Sixty times a year we need the base that joins a rotary wafer stage to its scanning axis. Measured from the turning axis, x along the scan, it bolts down to four rail blocks centred at x ±56, y ±77 mm (M4 on 26 x 26 mm); 1 mm above the block tops it takes the motor mount, with an 18 mm wide foot (M5 threads at x 0, y -38 and -50) and two heels (M3 threads at x ±74, y -28.5). From above, three M6 levelling bolts pull 4.2 kN each at 86 mm radius and 30°, 150° and 270°, a hose fitting, motor leads and their clip stand up to 6.5 mm into the plate within 15 mm of the centre line, from y -5 to the rear edge, and a switch bracket needs two M4 screws in the -x edge at y 57 and 81, 9 mm below the top face; a hose clip takes an M3 screw in the top face at x 56, y 91; the motor pushes with 220 N, and the stage accelerates at 12 m/s².

The plate ties rail blocks, motor and levelling bolts together and is accelerated with them, so weight counts. Milled from 6061 aluminium and black anodised, it comes to about 1.3 kg; steel would add 2.5 kg, or 2.5 x 12 = 30 N of thrust.

It measures 176 x 192 mm and is 17 mm thick. Four corner pads stand 1 mm proud, so only they need finishing level for the blocks, and the face between them is at the height that the motor mount asks for. The sixteen rail screws go in from above with their heads sunk 6 mm, which leaves 12 mm under each head.

A channel 31 mm wide and 7.5 mm deep runs out to the rear edge and clears the hose fitting by 1 mm. Two wells, 6 mm deep, take 0.17 kg out of the underside and leave a 24 mm web between them for the 18 mm foot. The holes for the levelling bolts have 13.5 mm of thread.

The part in build123d (millimetres):

```python
"""Carriage plate, drawn upside down: z = 0 is its top face on the turning axis, and z points down to the rail blocks.
Seen from above, angles therefore run clockwise from x to y."""

from build123d import *

CLEAR = {3: 3.4, 4: 4.5, 5: 5.5, 6: 6.6}  # ISO 273, medium
COUNTERBORE, SINK = {3: 6, 4: 8, 5: 9.5}, 5  # for ISO 4762 heads
TAP_DEEP = {3: 7, 4: 10, 5: 10}
THIRDS = (30, 150, 270)
EAR_AT = 86
BOLT_FREE = 3.5
PLATE_W, PLATE_L, PLATE_T, PLATE_R = 176, 192, 17, 6
PAD_FROM, PAD_H, PAD_AT, PAD_PITCH = (30, 58), 1, (56, 77), 26  # ISO 12090-1 rail blocks, size 15, M4
WELL_AT, WELL_W, WELL_L, WELL_R = 35.5, 47, 112, 12
CHANNEL_W, CHANNEL_DEEP, SPARE_HOLE = 31, 7.5, (0, -65)
WELL_DEEP, CHANNEL_END, EDGE_TAP, PAD_SINK = 6, -16, 8, 6
EDGE_Z, SWITCH_SCREWS_Y = 9, (57, 81)
EDGE_HOLES = [  # mouth, direction and depth of the M4 holes; the short ones end in a bolt hole
    *[((x, -PLATE_L / 2, EDGE_Z), (0, 1, 0), deep) for x, deep in ((43, 6), (61, EDGE_TAP))],
    *[((PLATE_W / 2, y, EDGE_Z), (-1, 0, 0), EDGE_TAP) for y in (-73, -3)],
    *[((x, PLATE_L / 2, z), (0, -1, 0), deep) for x, z, deep in ((26, 7, EDGE_TAP), (-20, 11, EDGE_TAP), (-69, 11, 6))],
    *[((-PLATE_W / 2, y, EDGE_Z), (1, 0, 0), EDGE_TAP) for y in SWITCH_SCREWS_Y]]
COIL_Y = -25
MOUNT_T = 7
FOOT_SCREWS = -13, -25
HEEL_AT = 74
HEEL_SINK = 6
ANCHOR = (56, 91)
FLIP = Rot(X=180)


def polar(radius, angles):
    return [tuple(Vector(radius, 0).rotate(Axis.Z, a))[:2] for a in angles]


EARS = polar(EAR_AT, THIRDS)
PAD_HOLES = [(i * PAD_AT[0] + m * PAD_PITCH / 2, j * PAD_AT[1] + n * PAD_PITCH / 2)
             for i in (-1, 1) for j in (-1, 1) for m in (-1, 1) for n in (-1, 1)]
FOOT_HOLES = [(0, COIL_Y + y) for y in FOOT_SCREWS]
HEELS = [(x, -MOUNT_T / 2) for x in (-HEEL_AT, HEEL_AT)]
HEEL_HOLES = [(x, COIL_Y + y) for x, y in HEELS]
PLATE_BOLTS = (PAD_HOLES, 4, PAD_SINK), (FOOT_HOLES, 5, SINK), (HEEL_HOLES, 3, HEEL_SINK)


def at(places, z):
    return [Pos(x, y, z) for x, y in places]


def plate_channel():
    """Way out for the vacuum hose and the motor's leads."""
    with BuildSketch() as channel:
        with Locations((0, PLATE_L / 2)):
            SlotOverall(PLATE_L - 2 * CHANNEL_END, CHANNEL_W, rotation=90)
    return channel.sketch


with BuildPart() as plate:
    with BuildSketch():
        RectangleRounded(PLATE_W, PLATE_L, PLATE_R)
    extrude(amount=PLATE_T + PAD_H)
    with BuildSketch(Plane.XY.offset(PLATE_T)):  # leaves the four rail pads standing
        Rectangle(2 * PAD_FROM[0], PLATE_L)
        Rectangle(PLATE_W, 2 * PAD_FROM[1])
    extrude(amount=PAD_H, mode=Mode.SUBTRACT)
    with BuildSketch(Plane.XY.offset(PLATE_T)):
        with GridLocations(2 * WELL_AT, 0, 2, 1):
            RectangleRounded(WELL_W, WELL_L, WELL_R)
    extrude(amount=-WELL_DEEP, mode=Mode.SUBTRACT)
    extrude(plate_channel(), CHANNEL_DEEP, mode=Mode.SUBTRACT)
    for holes, d, deep in PLATE_BOLTS:
        with Locations(*[p * FLIP for p in at(holes, 0)]):
            CounterBoreHole(CLEAR[d] / 2, COUNTERBORE[d] / 2, deep)
    with Locations(*EARS, SPARE_HOLE):
        Hole(6 / 2)
    with Locations(*EARS):
        Hole(CLEAR[6] / 2, BOLT_FREE)
    with Locations(ANCHOR):
        Hole(3 / 2, TAP_DEEP[3])
    for mouth, way, deep in EDGE_HOLES:
        with Locations(Plane(mouth, z_dir=way)):
            Hole(4 / 2, deep)

result = plate.part
```
